A piston rod moves this wedge 10 mm up and down, and the wedge must push two jaws apart, 8 mm each, and pull them together again. With the middle of the face under the rod's shoulder as datum, the rod enters with an M4 stud 5.8 mm long; each jaw offers a ground pocket wall 3.04 mm from the centre plane, reaching 7.3 mm to one side, and behind it a slot 5.02 mm wide that slants 0.8 mm per millimetre of depth, in opposite senses on the two jaws. Fixed guides leave 10.4 mm across both slots, the height may not pass 6.3 mm, the rod pulls with up to 414 N, the whole is greased for life, and 1,500 are made a year.

The two jaws push back in opposite directions and try to twist the wedge about the rod, so it needs drive faces and separate faces against twist. A 5 mm wide rib on each side, sloping with the slots, does the driving. Behind each rib a wing reaches 7 mm out and bears on the pocket wall with 0.04 mm of play.

Over both ribs it measures 10 mm, so each stays 0.2 mm clear of the fixed guides. At 6 mm high, a flank bears on about 1.76 × 6.4 mm. With both jaws sharing the pull, some 290 N on each flank makes 26 MPa in sliding contact; one jaw blocked near wide open, where less of the flank bears, can raise it to about 66 MPa, hence 16MnCr5, case-hardened and ground on flanks and wings.

Each wing stops 0.03 mm short of the centre plane, 0.04 mm from the other jaw; when the wedge drives the jaws open, the twist reverses and the wing bears there instead. One wing and its rib are milled from each side, and the M4 thread runs right through the hub.

The part in build123d (millimetres):

```python
"""Wedge. A tapped hub with two wings, whose ribs slope in opposite senses; the origin is the middle of the root face."""

from build123d import *

EDGE_BREAK = 0.2
CHANNEL_W = 15
RIB_W = 2.3
STROKE = 8  # of each jaw
TRAVEL = 10  # of the piston
SLOPE = STROKE / TRAVEL
WEDGE_H, WEDGE_RIB, WEDGE_R = 6, 5, 0.5  # its height, a rib's width along the jaw, its corners
WEDGE_GAP = 0.2  # from each rib to the housing's, so that the wings alone take the wedge's twist
WEDGE_T = CHANNEL_W - 2 * RIB_W - 2 * WEDGE_GAP  # over both ribs
WEDGE_HUB_L, WEDGE_HUB_T = 5.5, 6
WING = 7
WING_GAP = 0.06
STUD = 4
DOWN = (Align.CENTER, Align.CENTER, Align.MAX)


def bore(d, depth, lead_in=0):
    """A flat-bottomed hole at each current location."""
    Cylinder(d / 2, depth, align=DOWN, mode=Mode.SUBTRACT)
    if lead_in:
        Cone(d / 2, d / 2 + lead_in, lead_in, align=DOWN, mode=Mode.SUBTRACT)


def slanted(width, start, end):
    """Corners (x, z) of a band along the front rib of the wedge, from start to end below its root."""
    middle = [-SLOPE * h for h in (start, end)]
    return [(middle[0] - width / 2, -start), (middle[1] - width / 2, -end), (middle[1] + width / 2, -end), (middle[0] + width / 2, -start)]


def wing_outline():
    """Corners and corner radii of the wedge's front half: half of the hub, and a wing."""
    return [(-WING, 0), (-WING, -WEDGE_H), (WEDGE_HUB_L / 2, -WEDGE_H), (WEDGE_HUB_L / 2, 0)], [WEDGE_R, WEDGE_R, 0, 0]


def rib_outline():
    """Corners and corner radii of the wedge's front rib."""
    return slanted(WEDGE_RIB, 0, WEDGE_H), [WEDGE_R] * 4


def rounded_polygon(corners, radii):
    with BuildSketch() as outline:
        Polygon(*corners, align=None)
        for corner, radius in zip(corners, radii):
            if radius:
                fillet(outline.vertices().sort_by_distance(corner)[0], radius)
    return outline.sketch


# it goes into the channel between the jaws, and the rod is screwed into it from the cylinder
wing, rib = rounded_polygon(*wing_outline()), rounded_polygon(*rib_outline())
with BuildPart() as wedge:
    extrude(Plane.XZ.offset(WING_GAP / 2) * wing, amount=(WEDGE_HUB_T - WING_GAP) / 2, dir=(0, -1, 0))
    extrude(Plane.XZ.offset(WEDGE_HUB_T / 2) * rib, amount=(WEDGE_T - WEDGE_HUB_T) / 2, dir=(0, -1, 0))
    chamfer(wedge.faces().sort_by(Axis.Y)[0].edges(), EDGE_BREAK)
    add(wedge.part.rotate(Axis.Z, 180))
    Box(WEDGE_HUB_L, WEDGE_HUB_T, WEDGE_H, align=DOWN)
    bore(STUD, WEDGE_H)

result = wedge.part
```
